In a pyrometer, a 0.4 mm pinhole must receive light from the objective lens and from nothing else. The pinhole is in a disc 8 mm across and 0.3 mm thick. From the disc's front face, the lens lies 74 to 91 mm ahead as it is focused, with 17 mm of clear glass. Pinhole and light limiter go together into a hole of 10.2 mm diameter, whose floor is 20 mm ahead of the disc's front face; an 8 mm hole continues from there for 22 mm towards the lens. The signal must not change with focus. There is no load, only warm, dry air inside a sealed case. Make 600 a year.

The limiter has to be small, concentric with the pinhole and at a fixed distance from it, so one turned brass tube holds both. It is 20.3 mm long and 10.12 mm in diameter, which leaves 0.08 mm of play for bonding.

At the rear a seat 8.2 mm wide and 0.3 mm deep takes the disc flush. At the front, 20 mm ahead of the disc, the bore narrows to a 3 mm opening with an edge only 0.3 mm long, so little wall can glance light inward. The widest ray from the pinhole rises 1.7 mm in 20 mm. At 91 mm the cone is 15 mm wide, inside the 17 mm glass.

Since the opening is fixed to the pinhole, the cone stays the same when the lens moves, and so does the signal. Between the two the bore is 7 mm, well clear of the cone. C360 cuts a clean edge, and the piece is blackened.

The model, in FreeCAD:

```python
"""Aperture stop. z runs from its rear end towards the lens; the disc's front face lies at z = 0.3."""

import FreeCAD as App
import Part
from FreeCAD import Vector

PINHOLE_Y = 91
STOP_D = 8
STOP_T = 0.3
FILTER_D = 10
LIGHT_D = 7
BLOCK_Y = 85
CELL_D = FILTER_D + 0.2
CELL_DEPTH = 26
APERTURE_D, APERTURE_L = 3, BLOCK_Y + CELL_DEPTH - PINHOLE_Y + STOP_T
APERTURE_OUT = [(CELL_D - 0.08 - 2 * 0.2, 0), (CELL_D - 0.08, 0.2),
                (CELL_D - 0.08, APERTURE_L - 0.3), (CELL_D - 0.08 - 2 * 0.3, APERTURE_L)]
APERTURE_IN = [(STOP_D + 0.2, 0), (STOP_D + 0.2, STOP_T), (LIGHT_D, STOP_T), (LIGHT_D, APERTURE_L - 1),
               (APERTURE_D, APERTURE_L - 0.3), (APERTURE_D, APERTURE_L)]


def half_section(outside, inside):
    corners = outside + inside[::-1]
    points = [Vector(d / 2, 0, z) for d, z in corners]
    return Part.Face(Part.makePolygon(points + points[:1]))


stop = half_section(APERTURE_OUT, APERTURE_IN).revolve(Vector(0, 0, 0), Vector(0, 0, 1), 360)

result = stop
Part.show(result)
```
